- Insulates an earthed steel cover from mains parts close below it.
- Datum: case's rear left lower corner; x right, y forward, z up. The cover's inner face is at z 39.
- Live parts reach z 38 at up to y 118.5. A heat sink at 340 V reaches z 37.1 at x 57.3–70.8, up to y 141. Filter chokes farther forward reach z 32.
- Gaps under 4 mm need insulation.
- The case's left ledge ends at x 4; its right wall's inner face is x 72.5. Along that wall, beside the heat sink, stands an insulating film 0.25 thick, its outer face at x 71.4 and its top at z 38.5.
- A riveted spring plate covers x 19.3–51.7, y 123.5–129 on the inner face. Ahead of it, four spring fingers stand in windows at x 19.8–51.2, y 130.5–143, and are pressed down into the case in use. They must not meet the chokes.
- Warm air, must not feed a fire; 20,000 a year.

The gap is as little as 1 mm, so the insulation has to be a film. Polycarbonate V0, 0.25 thick, is self-adhesive and cut on a steel-rule die.

The main field runs from x = 5 to 71.4 and y = 3 to 118.5, over the tall parts. A strip from x = 53.5 carries on to y = 145, 4 past the heat sink. Nothing is stuck to the front left corner, since the chokes there are 7 mm below the cover.

The heat sink sets the strip's edges, since the air path from it past the film to bare steel must be 4 mm. A flat strip from x = 55 to y = 144 would leave about 3.1 at its left, 3.7 at its front and 2.0 at the right, through the slit above the wall's film. So the strip is larger, and from y = 48 to 145 the film's right edge is carried on, folded down hot to z = 35 between the wall's film and the steel, and stuck to the steel. That makes the path about 4.4 at the left, 4.6 at the front and 5.5 at the right.

The spring fingers need something else: film stuck to the cover would close their windows. So a flap 35 wide hangs free under them. It is bare of adhesive, folded down hot from y = 119.5, and falls 3.7 by its tip at y = 146. It overlaps the windows by 0.8 or more at the sides and 3 in front. Its tip is at about z = 35, between the fingers and the chokes.

Corners of the field are rounded to 2 mm.

The model, in OpenSCAD:

```openscad
/*
Top liner. Its flap hangs free under the earthing spring, and shuts the fingers' windows off from the mains filter.

x and y are the case's; z = 0 is the underside of the stuck film, at z 38.75 in the case.
*/

$fn = 96;

W = 73.5;
LEDGE_W = 4;
LINER_T = 0.25;
LINER_X = [2.1, W - 2.1];
FLAP_X = [17, 52];  // the top liner's flap under the spring's fingers
FLAP_Y = [119.5, 146];
FLAP_DROP = 3.7;
PRIMARY_SINK = [52.5, 141];  // its ends
WALL_X = W - 1;  // inner face of the case's right wall
HEM_Y = [PRIMARY_SINK[0] - 4.5, PRIMARY_SINK[1] + 4];  // the right edge, folded down behind the wall's film
HEM_DROP = 3.75;

x0 = FLAP_X[0];
x1 = FLAP_X[1];
root = FLAP_Y[0];
tip = FLAP_Y[1];
z = LINER_T / 2;

sheet_r = 2;  // corner radius of the sheet

// Points of an arc about c, from angle a to angle b
function arc(c, r, a, b) =
    let (n = ceil(abs(b - a) / 360 * $fn))
    [for (i = [0 : n]) let (t = a + (b - a) * i / n) c + r * [cos(t), sin(t)]];

module sheet() {
    left = LEDGE_W + 1;
    right = LINER_X[1];
    linear_extrude(LINER_T)
        polygon(concat(
            arc([left + sheet_r, 3 + sheet_r], sheet_r, 180, 270),
            arc([right - sheet_r, 3 + sheet_r], sheet_r, 270, 360),
            [[right, HEM_Y[1]]],
            arc([x1 + 1.5 + sheet_r, HEM_Y[1] - sheet_r], sheet_r, 90, 180),
            [[x1 + 1.5, root - 1]],
            arc([left + sheet_r, root - 1 - sheet_r], sheet_r, 90, 180)
        ));
}

// A strip of sheet along its middle line, bent at its root
bend = atan2(FLAP_DROP, tip - root);
r = 4 * LINER_T;  // inside radius of its bend
mitre = z * tan(bend / 2);
dy = z * sin(bend);
dz = z * cos(bend);

module flap() {
    c = [root - mitre - r * tan(bend / 2), -r];  // centre of the bend
    translate([x0, 0, 0])
        rotate([90, 0, 90])
            linear_extrude(x1 - x0)
                polygon(concat(
                    [[root - 3, 0]],
                    arc(c, r, 90, 90 - bend),
                    [
                        [tip - dy, z - FLAP_DROP - dz],
                        [tip + dy, z - FLAP_DROP + dz]
                    ],
                    arc(c, r + LINER_T, 90 - bend, 90),
                    [[root - 3, LINER_T]]
                ));
}

// The hem along the heat sink, stuck to the wall
hem_r = 3 * LINER_T;  // inside radius; the outside one clears the cover's own bend

module hem() {
    c = [WALL_X - LINER_T - hem_r, -hem_r];  // centre of the bend
    translate([0, HEM_Y[1], 0])
        rotate([90, 0, 0])
            linear_extrude(HEM_Y[1] - HEM_Y[0])
                polygon(concat(
                    [[LINER_X[1] - 3, 0]],
                    arc(c, hem_r, 90, 0),
                    [
                        [WALL_X - LINER_T, -HEM_DROP],
                        [WALL_X, -HEM_DROP]
                    ],
                    arc(c, hem_r + LINER_T, 0, 90),
                    [[LINER_X[1] - 3, LINER_T]]
                ));
}

union() {
    sheet();
    flap();
    hem();
}
```
